- While a robot's wrist is off for repair, a long shaft in its forearm has lost its front support. This part keeps the shaft near the centre so that the wrist can be slid on again.
- Shaft: 35 across, ground. Its rear bearing is 704 behind the front end of the tube around it; its tip is 62 ahead of that end.
- Tube: bore 38, turning at its own speed.
- The wrist's socket catches a tip that is up to 2 off centre.
- With the wrist on, shaft and tube each run at up to 3,000 rpm and must not touch through this part.
- Load with the wrist off: under 50 N, turned by hand.
- One per robot, 600 a year.

It is a plain ring, turned from bronze tube and pressed on the shaft with a bore of 34.98. Phosphor bronze can rub on the steel tube while a fitter turns the shaft, and marks neither.

The outside is 37, which leaves 0.5 all round in the 38 bore. That gap does both jobs. With the wrist on, the ring runs clear. With it off, the shaft drops 0.5 here, and at the tip about 0.5 × 766 / 691 = 0.55, well inside the 2 that the socket catches.

I place it 5 inside the tube's front end, as far from the rear bearing as it can sensibly go, since any play grows from there to the tip. It is 16 long, with its edges broken 0.3.

The part in build123d (millimetres):

```python
"""Middle bush. z runs forward along the shaft from the ring's rear end, which lies 21 behind the tube's front end."""

import math
from types import SimpleNamespace as Sizes
from build123d import *

FOREARM_LENGTH = 1260
LEAD_IN = 0.8
HOLE_BREAK = 0.5
RIM_RUN = 2
RING_LEAD, RING_LEAD_ANGLE = 4, 20  # the cone that squeezes an O-ring into its bore
GRIP = 0.02
LOW35 = (35, 10, 6, 3.7)
LOW50 = (50, 14, 6, 4)
J4_REDUCER = Sizes(length=77, body=180, flange=222, flange_z=(30, 55), circle=198, count=16, screw=8,
                   carrier=164, out_circle=146, out_count=12, out_screw=10, bore=62, cord=3, face=(110, 3), dowel=6)
B6004 = (20, 42, 12)
B6007 = (35, 62, 14)
B6010 = (50, 80, 16)
CIRCLIP = Sizes(groove=33.7, width=1.3, thickness=1.2, inside=27.3)  # DIN 472, for a bore of 32
SHAFT_CIRCLIPS = {50: Sizes(groove=47, width=2.15, thickness=2, back=5.1, lug=6.9), 35: Sizes(groove=33, width=1.6, thickness=1.5, back=3.9, lug=5.6),
                  20: Sizes(groove=19, width=1.3, thickness=1.2, back=2.6, lug=4)}  # DIN 471, by shaft; back and lug are radial widths
FOREARM_ROOT = 300
FOREARM_END = 915
J4_CARRIER_X = FOREARM_END + J4_REDUCER.flange_z[1]
WRIST_DRIVES = {"J4": Sizes(teeth=(52, 64), angle=-31, x=215, ratio=105), "J5": Sizes(teeth=(52, 64), angle=38, x=195, ratio=105),
                "J6": Sizes(teeth=(36, 46), angle=119, x=175, ratio=67)}
MIDDLE_SOCKET = (252, 294)
BUSH_GAP = 0.5
SHAFT_CHAMFER = 0.3


def polar(radius, angle, centre=(0, 0)):
    return centre[0] + radius * math.cos(math.radians(angle)), centre[1] + radius * math.sin(math.radians(angle))


def ring(diameter, count, start=0.0, centre=(0, 0)):
    """The places of a bolt circle."""
    return [polar(diameter / 2, start + 360 * k / count, centre) for k in range(count)]


def closed(arcs):
    """The face inside a chain of corners (one point) and arcs (three points), joined by lines."""
    edges = []
    for arc, following in zip(arcs, arcs[1:] + arcs[:1]):
        if len(arc) == 3:
            edges.append(Edge.make_three_point_arc(*arc))
        if (following[0] - arc[-1]).length > 1e-6:
            edges.append(Edge.make_line(arc[-1], following[0]))
    face = Face(Wire(edges))
    return face if face.normal_at().Z > 0 else -face


def rounded(*corners):
    """A polygon through corners (x, y) or (x, y, radius)."""
    points, arcs = [Vector(*c[:2]) for c in corners], []
    for k, (corner, p) in enumerate(zip(corners, points)):
        if len(corner) < 3:
            arcs.append([p])
            continue
        back, on = (points[k - 1] - p).normalized(), (points[(k + 1) % len(points)] - p).normalized()
        half = math.acos(back.dot(on)) / 2
        run, rise = corner[2] / math.tan(half), corner[2] / math.sin(half) - corner[2]
        arcs.append([p + back * run, p + (back + on).normalized() * rise, p + on * run])
    return closed(arcs)


def oblong(x0, x1, y0, y1, radius=None):
    return rounded(*[(x, y, radius) if radius else (x, y) for x, y in ((x0, y0), (x1, y0), (x1, y1), (x0, y1))])


def spun(*corners, on=Plane.XY):
    """A body of revolution from corners (radius, height) or (radius, height, edge radius)."""
    return Solid.revolve(Plane.XZ * rounded(*corners), 360, Axis.Z).moved(on.location)


def prism(face, z0, z1, on=Plane.XY):
    return Solid.extrude(face, (0, 0, z1 - z0)).moved(on.location * Pos(0, 0, z0))


SPIGOT_END = FOREARM_ROOT - 12


def lead_of(cut):
    """How wide and how deep the lead-in of a bore is."""
    if cut.lead == "ring":
        return RING_LEAD * math.tan(math.radians(RING_LEAD_ANGLE)), RING_LEAD
    return (LEAD_IN, LEAD_IN) if cut.lead is True else (cut.lead, cut.lead)


def outline_of(faces, plane, z):
    """The largest face that looks at the spindle from this height."""
    return max((f for f in faces if f.geom_type == GeomType.PLANE and f.normal_at().dot(plane.z_dir) > 0.999
                and abs(plane.to_local_coords(f.center()).Z - z) < 0.01), key=lambda f: f.area)


def ring_groove(top, at=(0, 0), clip=CIRCLIP):
    return Sizes(kind="groove", name="circlip groove", d=clip.groove, top=top, floor=top - clip.width, places=[at], lead=False)


def removed(cut):
    """The solids that a feature takes away."""
    if cut.kind == "flat":
        return [prism(oblong(*cut.box, 10), cut.floor, cut.top)]
    r = cut.d / 2
    if cut.kind == "rim":
        over = (3 * cut.top - cut.floor) / 2
        return [Pos(*place) * spun((r - RIM_RUN / 2, over), (r + RIM_RUN, cut.floor), (r + RIM_RUN, over)) for place in cut.places]
    if cut.kind == "mouth":
        return [Pos(*place) * spun((0, cut.floor - 1), (r - 1, cut.floor - 1), (r + LEAD_IN + 1, cut.top + 1), (0, cut.top + 1)) for place in cut.places]
    if cut.kind == "slope":
        count, foot = len(cut.drops), [cut.top + drop - HOLE_BREAK for drop in cut.drops]
        loops = [(r - 1, [cut.floor - 2] * count), (r - 1, [z - 1 for z in foot]), (r + 2, [z + 2 for z in foot]), (r + 2, [cut.top + 2] * count)]
        splines = [Edge.make_spline([(*at, z) for at, z in zip(ring(2 * radius, count), heights)], periodic=True, parameters=list(range(count + 1)))
                   for radius, heights in loops]
        return [Solid.make_loft([Wire([spline]) for spline in splines], ruled=True)]
    if cut.kind == "back_face":
        return [spun((r, cut.floor), (cut.outside / 2, cut.floor), (cut.outside / 2, cut.top), (r, cut.top))]
    if cut.kind == "spigot":
        return [spun((r, cut.floor), (cut.outside / 2, cut.floor), (cut.outside / 2, cut.top), (r - cut.chamfer, cut.top), (r, cut.top - cut.chamfer))]
    wall, point = [(r, cut.floor), (r, cut.top)], 0
    if cut.kind != "facing" and cut.lead:
        wide, deep = lead_of(cut)
        wall = [(r, cut.floor), (r, cut.top - deep), (r + wide, cut.top)]
    if cut.kind == "holes":
        point = math.tan(math.radians(90 - cut.point / 2))
        if cut.ream:  # the drill goes a little deeper than the reamer
            wall = [(r - 0.15, cut.floor - 0.6), (r - 0.15, cut.floor), *wall]
        if cut.thread:
            wall = [(r, cut.floor), (r, cut.top - cut.depth), (cut.thread / 2, cut.top - cut.depth), *[(x - r + cut.thread / 2, z) for x, z in wall[1:]]]
    tool = spun((0, wall[0][1] - point * wall[0][0]), *wall, (0, cut.top))
    return [Pos(*place) * tool for place in cut.places]


def machine(setups):
    """Cuts the features of these set-ups from the part that is being built."""
    for plane, cuts in setups.values():
        for cut in cuts:
            if cut.kind == "outline":
                chamfer([e for wire in outline_of(faces(), plane, cut.top).wires() if len(wire.edges()) > 1 for e in wire.edges()], cut.top - cut.floor)
            else:
                add([plane.location * solid for solid in removed(cut)], mode=Mode.SUBTRACT, clean=False)


SHAFT_BEARING_X = SPIGOT_END + 8


def stepped(start, steps, way, edge):
    """The profile (radius, z) of steps (diameter, end), with every outer corner chamfered; way is -1 in a bore."""
    points, radii = [], [d / 2 for d, _ in steps]
    for k, (r, z0, z1) in enumerate(zip(radii, [start] + [z for _, z in steps], [z for _, z in steps])):
        first, last = (min(edge, way * (r - radii[j]) / 2) if 0 <= j < len(steps) else edge for j in (k - 1, k + 1))
        points += [(r - way * first, z0), (r, z0 + first)] if first > 0 else [(r, z0)]
        points += [(r, z1 - last), (r - way * last, z1)] if last > 0 else [(r, z1)]
    return points


def turned(start, outside, inside=(), edge=LEAD_IN, **more):
    return Sizes(start=start, end=outside[-1][1], steps=outside, bores=inside, outside=stepped(start, outside, 1, edge),
                 inside=stepped(start, inside, -1, edge), **more)


def section(piece):
    """Half the section of a turned piece."""
    return Plane.XZ * rounded(*piece.outside, *(piece.inside[::-1] or [(0, piece.end), (0, piece.start)]))


J4_SEAT, J5_SEAT = 40, 16
MIDDLE_BEARING_X, INNER_BEARING_X = WRIST_DRIVES["J4"].x + J4_SEAT - B6007[2], WRIST_DRIVES["J5"].x + J5_SEAT - B6004[2]


def shaft(key, bore, start, end, length, inset, open_end=None, nose=0, circlip=None):
    """A ground bar or tube with a keyseat near each end. At an open end the seat runs out, and the key is driven in last;
    a plain nose finds its socket before the key does. circlip: where its groove begins."""
    keys = (start + inset * (open_end != 0) + length / 2, end - (nose or inset) * (open_end != 1) - length / 2)
    seats = [(z + way * length / 2, 2 * length) if k == open_end else (z, length) for k, (z, way) in enumerate(zip(keys, (-1, 1)))]
    groove = circlip and ring_groove(circlip + SHAFT_CIRCLIPS[key[0]].width, clip=SHAFT_CIRCLIPS[key[0]])
    return Sizes(d=key[0], bore=bore, start=start, end=end, key=key, length=length, keys=keys, seats=seats, groove=groove)


CIRCLIP_ROOM = 3  # between a bearing and the end of the tube ahead of it
OUTER_SHAFT = shaft(LOW50, 38, MIDDLE_BEARING_X + B6007[2] + CIRCLIP_ROOM, J4_CARRIER_X - 25, 32, 4, circlip=SHAFT_BEARING_X + B6010[2])
MIDDLE_SHAFT = shaft(LOW35, 23, INNER_BEARING_X + B6004[2] + CIRCLIP_ROOM, FOREARM_LENGTH - MIDDLE_SOCKET[0] - 1, 22, 3, nose=8,
                     circlip=MIDDLE_BEARING_X + B6007[2])


def guide_bush(bar, around, length):
    """Pressed on a shaft just inside the front end of the tube around it. It carries the shaft while the wrist is off, and runs clear once that is on."""
    return turned(0, [(around.bore - 2 * BUSH_GAP, length)], [(bar.d - GRIP, length)], SHAFT_CHAMFER, place=around.end - 5 - length)


MIDDLE_BUSH = guide_bush(MIDDLE_SHAFT, OUTER_SHAFT, 16)
piece = MIDDLE_BUSH
setups = None
fillets = ()

with BuildPart() as part:
    revolve(section(piece), Axis.Z)
    for z, radius in fillets:
        fillet(part.edges().filter_by(GeomType.CIRCLE).filter_by_position(Axis.Z, z - 0.1, z + 0.1).sort_by(SortBy.RADIUS)[0], radius)
    machine(setups or {})

result = part.part
```
